Behind the patient's back in a gait trainer, a rest holds the trunk harness. Design the rigid part of that rest. It travels with the lift, so spare mass is unwelcome.

Datum: middle of the four mounting threads, seen from the front.
- Mounting: M6 threads at y = ±87.5, z = ±16.5, in two flat faces 25 mm wide that reach to z = ±42.
- Waist belt, 100 mm high, lies across the front at z = 9. Nothing hard may stand out under it.
- Belt webbing, 50 × 2 mm, passes through from front to rear at y = ±154, z = 9, and returns to the front round the part's side edge.
- Cushion, 348 × 198 mm with 44 mm corners, is glued to the front, centred at z = 204.
- Shoulder straps are held from the rear by M5 screws at y = ±126, z = 264.
- Load: 1,330 N down, acting 157 mm in front of the part at belt height.

Indoor use, sweat and disinfectant. Yearly need: 100.

Every interface lies in one plane, so the part is a flat plate in 8 mm 5052-H32, laser cut, then rounded at its edges, tapped, countersunk and anodised against sweat.

It measures 350 × 350 mm with 45 mm corners, which backs the cushion to within 1 mm of its rim and leaves 18 mm outside the webbing slots. Measured from the plate's rear face, the load tips it with 1,330 × 0.165 = 219 N m. Pivoting on the lower edge of the mounting faces, the upper screws see about 1.6 kN each, modest for M6. Countersunk heads keep the front flush under the belt.

The plate's own bending sets its thickness. When the shoulder straps pull its top forward, nearly all of that moment bends it across the upper screws, where window, slots and countersinks leave 191 mm of width. A 6 mm plate would reach about 190 MPa there, above the 160 MPa minimum yield of 5052-H32. At 8 mm it is 219,000 / (191 × 8² / 6) = 107 MPa, or about 109 MPa with the edges rounded, for about 0.5 kg more.

The slots are 6 × 52 mm, so doubled-back webbing lies flat. A square laser-cut edge can saw through webbing that holds a patient, so the slots' edges and the plate's outer edge are rounded to 2 mm, front and rear, before anodising. Eight millimetres also holds an M5 thread for the shoulder straps without nuts against the back.

Fourteen 46 mm holes behind the cushion and a 120 × 64 mm window behind the belt take out 0.66 kg. The holes are 56 mm apart, which leaves 10 mm webs, and the cushion bridges them.

CAD program (build123d, mm):

```python
"""Back plate.

Origin in the middle of its rear face, 129 mm above the brief's datum; x is the brief's y, y is the brief's z, and z points to the patient.
The constants ROD_Z, BACK_Z, CUSHION_Z, BELT_Z and STRAP_SCREW_Z are heights above the floor; the brief's datum is at ROD_Z.
"""

import math
from build123d import *

SIDES = {-1: "right", 1: "left"}
ROD_Z = 1021
GUIDE_YS = (87.5, 203.5)
BACK_T = 8
EDGE_R = 2  # the girths' webbing bends round these edges
BACK_W = 350
BACK_H = 350
BACK_Z = 1150
CUSHION_Z = 1225
CUSHION_R = 45
BACK_HOLE_D = 46
BACK_HOLE_PITCH = 56
BACK_SCREWS = [(y, ROD_Z + z - BACK_Z) for y in (-GUIDE_YS[0], GUIDE_YS[0]) for z in (-16.5, 16.5)]
BELT_Z = 1030
STRAP_Y = 126
STRAP_SCREW_Z = 1285
GIRTH_W = 50
GIRTH_SLOT_Y = 156
CLEAR = {3: 3.4, 4: 4.5, 5: 5.5, 6: 6.6, 8: 9.0, 10: 11.0}
SUNK_HEAD = 13.44  # ISO 10642 M6
Z = Vector(0, 0, 1)
LOW = (Align.CENTER, Align.CENTER, Align.MIN)
CUT = Mode.SUBTRACT


def facing(origin, z_dir, x_dir=None):
    return Location(Plane(origin=origin, x_dir=x_dir, z_dir=z_dir))


def track(corners, closed=False):
    """Lines and tangent arcs through corners (x, y) or (x, y, radius)."""
    points, ends = [Vector(c[0], c[1]) for c in corners], []
    for k, corner in enumerate(corners):
        here, radius = points[k], corner[2] if len(corner) > 2 else 0
        if not radius:
            ends.append((here, None, here))
            continue
        back, on = (points[k - 1] - here).normalized(), (points[(k + 1) % len(points)] - here).normalized()
        half = math.radians(back.get_angle(on)) / 2
        crown = here + (back + on).normalized() * (radius / math.sin(half) - radius)
        ends.append((here + back * (radius / math.tan(half)), crown, here + on * (radius / math.tan(half))))
    edges = []
    for k, (start, crown, end) in enumerate(ends):
        if crown is not None:
            edges.append(Edge.make_three_point_arc(start, crown, end))
        if (closed or k + 1 < len(ends)) and (end - ends[(k + 1) % len(ends)][0]).length > 1e-6:
            edges.append(Edge.make_line(end, ends[(k + 1) % len(ends)][0]))
    return edges


def outline(corners, plane=Plane.XY):
    face = Face(Wire(track(corners, True)))
    return plane * (face if face.normal_at().Z > 0 else -face)


def oblong(length, width, radius, x=0, y=0):
    return [(x + a * length / 2, y + b * width / 2, radius) for a, b in ((1, -1), (1, 1), (-1, 1), (-1, -1))]


def pegs(points, way, d, length, mode=Mode.ADD):
    with Locations(*[facing(p, way) for p in points]):
        Cylinder(d / 2, length, align=LOW, mode=mode)


def drill(points, way, d, depth):
    pegs(points, way, d, depth, CUT)


with BuildPart() as plate:
    extrude(outline(oblong(BACK_W, BACK_H, CUSHION_R)), BACK_T)
    for side in SIDES:  # the girths' slots
        extrude(outline(oblong(6, GIRTH_W + 2, 2, side * (GIRTH_SLOT_Y - 2), BELT_Z - BACK_Z)), BACK_T, mode=CUT)
    fillet(plate.faces().filter_by(Axis.Z).edges(), EDGE_R)  # slots and outer edge, before the other holes are cut
    with Locations(*[(y, z, BACK_T) for y, z in BACK_SCREWS]):
        CounterSinkHole(CLEAR[6] / 2, SUNK_HEAD / 2, BACK_T, 90)
    extrude(outline(oblong(120, 64, 12, 0, BELT_Z - BACK_Z)), BACK_T, mode=CUT)  # behind the belt
    for row, count in ((-1, 4), (0, 6), (1, 4)):
        with Locations((0, CUSHION_Z - BACK_Z + row * BACK_HOLE_PITCH)), GridLocations(BACK_HOLE_PITCH, 0, count, 1):
            Cylinder(BACK_HOLE_D / 2, BACK_T, align=LOW, mode=CUT)
    drill([(side * STRAP_Y, STRAP_SCREW_Z - BACK_Z, 0) for side in SIDES], Z, 5, BACK_T)

result = plate.part
```
